- Upright at each of the four corners of a strip cleaning machine's frame; 160 a year.
- Rails of 40 mm square mild steel tube meet two adjacent sides, flush with the outer faces. Heights from the frame's underside:
  - long sides: 0 to 40, 880 to 920 and 1,605 to 1,645 mm
  - ends: 0 to 40, 820 to 860 and 1,605 to 1,645 mm
- A mild steel plug closes each end: flange 40 x 40 x 10 mm, spigot 33.5 mm square and 20 mm long, threaded M16 right through. The lower flange fills 0 to 10 mm; the upper one starts at 1,645 mm.
- The plugs take a levelling foot below and a lifting eye above. If two opposite corners carry the whole 810 kg, each post sees 810 x 9.81 / 2 = 3,970 N, pushing or pulling.
- Dry indoor air.

The post has to join six rail ends and pass 3,970 N between foot and lifting eye. I use the same 40 mm square tube as the rails, in S235, because it welds to them and its flat sides give them a square seat with flush outer faces.

The wall is 3 mm. That leaves a 34 mm bore, so the 33.5 mm plug spigots enter with 0.25 mm a side. The section is about 430 mm², and 3,970 / 430 gives 9 MPa, far below the steel's yield of 235 MPa.

The length is 1,645 - 10 = 1,635 mm, which puts the lower plug's flange level with the underside of the bottom rails. Both ends are plain square saw cuts.

There are no holes in the post. The rails are welded to its faces, and air heated by the welding escapes through the threads in the plugs, so it needs no vent.

CAD program (OpenSCAD, mm):

```openscad
// Corner post, lying along x, with its middle at the origin.
// In the frame it stands upright, its middle 827.5 above the frame's underside.
// HEIGHT (top of the frame) and SILL_Z (its underside) are measured from the ground.

$fn = 96;

HEIGHT = 1750;
TUBE = 40;
TUBE_R = 4;
TUBE_WALL = 3;
SILL_Z = 105;
PLUG_FLANGE = 10;

length = HEIGHT - SILL_Z - PLUG_FLANGE;

module rounded_square(size, r) {
    offset(r = r)
        square(size - 2 * r, center = true);
}

module square_tube(length) {
    rotate([90, 0, 90])
        linear_extrude(height = length, center = true)
            difference() {
                rounded_square(TUBE, TUBE_R);
                rounded_square(TUBE - 2 * TUBE_WALL, TUBE_R - TUBE_WALL);
            }
}

square_tube(length);
```
